- Job: one rib of a live trap's open mesh. It runs up one wall, across the floor and up the other wall.
- Datum: the middle of its floor run, on the wire's axis.
- It carries 2 mm mild steel lengthwise wires on its outside. Under the floor they lie at 0, ±25.4, ±50.8 and ±76.2 mm, with axes 1.4 mm below the datum.
- On each wall they lie at heights 16.0, 41.4, 66.8, 92.2, 117.6, 143.0 and 168.4 mm, with axes 90.3 mm from the middle.
- A channel covers the wall tops; its inside is 170.7 mm above the datum.
- Load: a 50 N animal on the three middle floor wires, shared by about ten ribs.
- Outdoors, wet.
- 690,000 a year.

Each rib carries about 5 N, shared by its three middle floor welds. Taken as a 178 mm beam with free ends, its floor run sees 2.5 × 88.9 − 5/3 × 25.4 = 180 N·mm. On 2 mm wire that is 180 / 0.785 = 229 MPa, just under the 235 MPa yield of S235. The legs keep the ends from turning freely, which lowers it, so S235 mild steel is enough. The wire is straightened, cut and bent to a U on a former, resistance-welded, and zinc plated with the whole mesh.

The legs stand 177.8 mm apart on their axes. With the lengthwise axes only 1.4 mm away, each 2 mm wire sinks 0.6 mm into the rib at its weld, which leaves a saddle and a small bead there.

The corners have a 5 mm radius on the axis. The nearest welds are 12.7 and 16 mm from the corner, so all of them fall on straight wire. The legs end 1.4 mm above the top wire's axis, 0.9 mm short of the channel.

The model, in CadQuery:

```python
"""Cross wire. The axis of its floor run, the datum for heights, lies at z = 7.7 mm."""

import cadquery as cq

PITCH = 25.4
MESH_D = 2
FOLD_R = 5
OVERHANG = 1.4
SET_DOWN = 0.3 * MESH_D  # the welder sinks each line wire this far into the cross wires
FLASH_D, FLASH_IN = 2.6, 0.8  # bead of each weld
MESH_T = 2 * MESH_D - SET_DOWN
FRAME_D = 4.5
CLIP_T = 0.8
ROWS = [23.7 + PITCH * i for i in range(7)]
HALF_W = 3.5 * PITCH
WALL = HALF_W - MESH_D / 2 + MESH_T
FRAME_Z = CLIP_T + FRAME_D / 2
CLIP_SPAN = FRAME_D / 2 + WALL - HALF_W
FLOOR_Z, WIRE_TOP = FRAME_Z + CLIP_SPAN, ROWS[-1] + OVERHANG
LINE_Y, LINE_Z = HALF_W + MESH_D - SET_DOWN, FLOOR_Z - MESH_D + SET_DOWN
LINES = [(PITCH * i, LINE_Z) for i in range(-3, 4)] + [(LINE_Y, z) for z in ROWS[:-1]] + [(-LINE_Y, ROWS[i]) for i in (0, 5)]
TOP_LINES = [(LINE_Y, ROWS[-1]), (-LINE_Y, ROWS[-1])]  # the top wire of each wall
CUT_ROWS = ROWS[1:5]


def bead_centre(y, z):
    """The middle of a weld's bead, inward of its line wire."""
    if z == LINE_Z:
        return (y, z + FLASH_IN)
    return (y - FLASH_IN if y > 0 else y + FLASH_IN, z)


path = (
    cq.Workplane("YZ")
    .moveTo(-HALF_W, WIRE_TOP)
    .lineTo(-HALF_W, FLOOR_Z + FOLD_R)
    .tangentArcPoint((FOLD_R, -FOLD_R))
    .lineTo(HALF_W - FOLD_R, FLOOR_Z)
    .tangentArcPoint((FOLD_R, FOLD_R))
    .lineTo(HALF_W, WIRE_TOP)
)
blank = cq.Workplane("XY", origin=(0, -HALF_W, WIRE_TOP)).circle(MESH_D / 2).sweep(path)

crossings = LINES + TOP_LINES + [(-LINE_Y, z) for z in CUT_ROWS]

beads = (
    cq.Workplane("YZ")
    .pushPoints([bead_centre(y, z) for y, z in crossings])
    .sphere(FLASH_D / 2, direct=(0, 1, 0))
)
line_wires = cq.Workplane("YZ").pushPoints(crossings).circle(MESH_D / 2).extrude(MESH_D, both=True)

result = blank.union(beads).cut(line_wires)
```
